Our drone stands on two legs that lean outward by 25°. This part joins a leg's carbon tube to the bracket under the body, and lets the leg be taken off for repair. We need 120 a year.

Measure along the leg from the bracket's face. The bracket has a 17 mm hole, 17 mm deep, square to that face. An M4 screw crosses it 8 mm inside, parallel to the skid. The tube is 22 mm outside and 20 mm inside.

In a 3 g landing the ground pushes up with 177 N at the skid, 154 mm to the side of the hole's mouth. It lands in wet grass and grit. Keep it light.

The landing bends the joint by 177 x 0.154 = 27.3 N m, most of all at the hole's mouth. There I leave the spigot solid: 16.96 mm across, 16 mm long, 27,300 / 479 = 57 MPa. That is easy for 7075.

The cross hole is 4.2 mm wide, 8 mm from the shoulder. It runs parallel to the skid, which puts it on the neutral axis of this bending.

A 23 mm collar seats on the bracket's face and tapers to a 20 mm neck. The tube sits in a 29 mm cup. It goes 33 mm deep into a 22.3 mm bore, which leaves a 0.15 mm film of glue all round. A thin tube is better held over its outside, where it can't split open.

A 10 mm bore lightens the neck and stops 6 mm short of the spigot. Everything but the cross hole is round about one axis, so it is turned: the cup first, then the spigot.

CAD program (FreeCAD, mm):

```python
"""Leg socket. z runs down the leg, and the bracket's face lies at z = 24."""

import FreeCAD as App
import Part
from FreeCAD import Vector

M4_CLEAR = 4.2
LEAD_IN, BOND = 0.4, 0.3  # BOND: play in a glued seat
BRACKET_FACE, SPIGOT_D, SPIGOT_L, SPIGOT_PLAY, CROSS_AT = 24, 17, 16, 0.04, 8
NECK_D, NECK_END, CUP_D, CUP_END, CUP_DEPTH = 20, 46, 29, 84, 33
NECK_BORE, NECK_FLOOR = 10, 30
LEG_D = 22
Y = Vector(0, 1, 0)
Z = Vector(0, 0, 1)


def turned(profile):
    """Revolves a profile of (radius, z) about the z axis."""
    points = [Vector(r, 0, z) for r, z in profile]
    face = Part.Face(Part.makePolygon(points + points[:1]))
    return face.revolve(Vector(0, 0, 0), Z, 360)


def leg_socket_profile():
    spigot, neck, cup, top = (SPIGOT_D - SPIGOT_PLAY) / 2, NECK_D / 2, CUP_D / 2, BRACKET_FACE - SPIGOT_L
    return [(0, top), (spigot - 0.8, top), (spigot, top + 0.8), (spigot, BRACKET_FACE), (neck + 1.5, BRACKET_FACE), (neck + 1.5, BRACKET_FACE + 3), (neck, BRACKET_FACE + 12), (neck, NECK_END),
            (cup - 1, NECK_END), (cup, NECK_END + 1), (cup, CUP_END - 0.6), (cup - 0.6, CUP_END), (0, CUP_END)]


def make_leg_socket():
    socket = turned(leg_socket_profile())
    seat = (LEG_D + BOND) / 2
    socket = socket.cut(Part.makeCylinder(seat, CUP_DEPTH, Vector(0, 0, CUP_END), -Z))
    rim = [e for e in socket.Edges
           if isinstance(e.Curve, Part.Circle)
           and abs(e.Curve.Radius - seat) < 1e-4
           and abs(e.Curve.Center.z - CUP_END) < 1e-4]
    socket = socket.makeChamfer(LEAD_IN, rim)
    socket = socket.cut(Part.makeCylinder(NECK_BORE / 2, CUP_END - NECK_FLOOR, Vector(0, 0, CUP_END), -Z))
    return socket.cut(Part.makeCylinder(M4_CLEAR / 2, 2 * SPIGOT_D, Vector(0, SPIGOT_D, BRACKET_FACE - CROSS_AT), -Y))


result = make_leg_socket()
Part.show(result)
```
